- Job: stiffen the floor of a pipe robot's sealed steel hull and give everything heavy in it something to screw to. One design serves all four places.
- Hull: 2 mm steel floor; side walls 320 mm apart inside.
- Measured from the hull's middle, to each side: M4 standoffs at 30 mm, M6 screws at 54 and 118 mm, all on one line across the hull.
- The M4 studs reach 6 mm below the mounting face, the M6 screws up to 6.4 mm. Washers are 12 mm across.
- No screw may pierce the floor, which keeps water out.
- Worst load: 500 N upward on the screw at 118 mm on both sides at once, when the drives peak.
- Needed: 120 a year.

The job is a row of strong threads above a floor that must stay whole. A flat bar of S235, 20 × 8 mm, does it: sawn to 320 mm so that it reaches from wall to wall, drilled and tapped, then welded in.

The 8 mm height comes from the screws. The longest reaches 6.4 mm down, so all of them end inside the bar and the holes can be tapped right through, which is simpler than blind threads. The 20 mm width seats a 12 mm washer with 4 mm to spare each side.

The 2 mm walls are too thin to clamp the bar's ends, so they count as hinges. With 500 N at both outer screws, 42 mm from the walls, the bar then sees 500 × 42 = 21,000 N mm, or 21 N m, all the way from one to the other. An M6 hole leaves 14 mm of the width and a section modulus of 14 × 8² / 6 = 149 mm³. That makes 141 MPa, even if the floor gave no help, and S235 yields at 235 MPa.

All six holes are in every bar, whether its place needs them or not. One piece then fits anywhere, either way round.

The model, in FreeCAD:

```python
"""Crossmember."""

import FreeCAD as App
import Part
from FreeCAD import Vector

HULL_W = 324
WALL = 2
MEMBER_L = HULL_W - 2 * WALL
MEMBER_W = 20
MEMBER_H = 8
GEARBOX_X = 86
MOTOR_SLOT_X = 32
STRAP_X = GEARBOX_X - MOTOR_SLOT_X
STANDOFF_X = 30
SIDES = (-1, 1)
MEMBER_HOLES = [(s * x, size) for s in SIDES for x, size in ((STANDOFF_X, 4), (STRAP_X, 6), (GEARBOX_X + MOTOR_SLOT_X, 6))]

member = Part.makeBox(MEMBER_L, MEMBER_W, MEMBER_H, Vector(-MEMBER_L / 2, -MEMBER_W / 2, -MEMBER_H / 2))
for x, size in MEMBER_HOLES:
    member = member.cut(Part.makeCylinder(size / 2, MEMBER_H + 2, Vector(x, 0, -MEMBER_H / 2 - 1)))

result = member
Part.show(result)
```
